The lower edge of a humanoid's chest plate hangs below the torso floor and needs something to be screwed to on each side. Measure from the robot's middle and from the floor's underside. The floor is 8 mm thick and has 4.5 mm holes at 86 and 98 mm out, 5 mm behind its front edge. The chest plate's flat lower tab hangs below the floor, with its rear face in line with that front edge. Its M4 screws come from the front at 90, 99 and 108 mm out, and 31, 23 and 15 mm down. The plate weighs under half a kilogram; allow for a 100 N push by a visitor's hand. Forty are needed each year, half of them for the right side.

This is a small bracket with little load, so it should be one simple shape for both sides. I mill it from 10 mm 6061. The holes in the floor lie 5 mm behind its edge, so a 10 mm block centred on them is flush with the edge and seats the chest plate.

The three front threads go right through. Turned half round, the same piece fits the other side.

The top is 36 mm long and has two blind M4 threads. The lower edge slants along the row of screws and stays 6 mm from their centres. A 100 N push at the lowest screw, 31 mm down, tips the strut over its 5 mm half thickness: 100 × 31 / 5 = 620 N, shared by two M4 screws.

CAD program (CadQuery, mm):

```python
"""Chest strut. z = 0 lies under the floor, y = 0 in its middle."""

import cadquery as cq

PITCH = {2: 0.4, 2.5: 0.45, 3: 0.5, 4: 0.7, 5: 0.8, 6: 1.0, 8: 1.25}
FLOOR_Z = 1052
STRUT_SCREWS = (86, 98)
CHEST_LOW_SCREWS = [(90, 1021), (99, 1029), (108, 1037)]

thread, depth = 4, 9.2
core = thread - PITCH[thread]

strut = (
    cq.Workplane("XZ")
    .polyline([(80, 0), (116, 0), (116, -16), (90, -39), (80, -39)])
    .close()
    .extrude(5, both=True)
    .edges("|Y and (not >Z)")
    .fillet(3)
)

# Tapped holes; a blind one is drilled two pitches deeper.
top_screws = [(x, 0) for x in STRUT_SCREWS]
strut = (
    strut.faces(">Z")
    .workplane(origin=(0, 0, 0))
    .pushPoints(top_screws)
    .cboreHole(core, thread, depth, depth + 2 * PITCH[thread])
)
strut = (
    strut.faces("<Y")
    .workplane(origin=(0, 0, 0))
    .pushPoints([(x, z - FLOOR_Z) for x, z in CHEST_LOW_SCREWS])
    .hole(thread)
)

result = strut
```
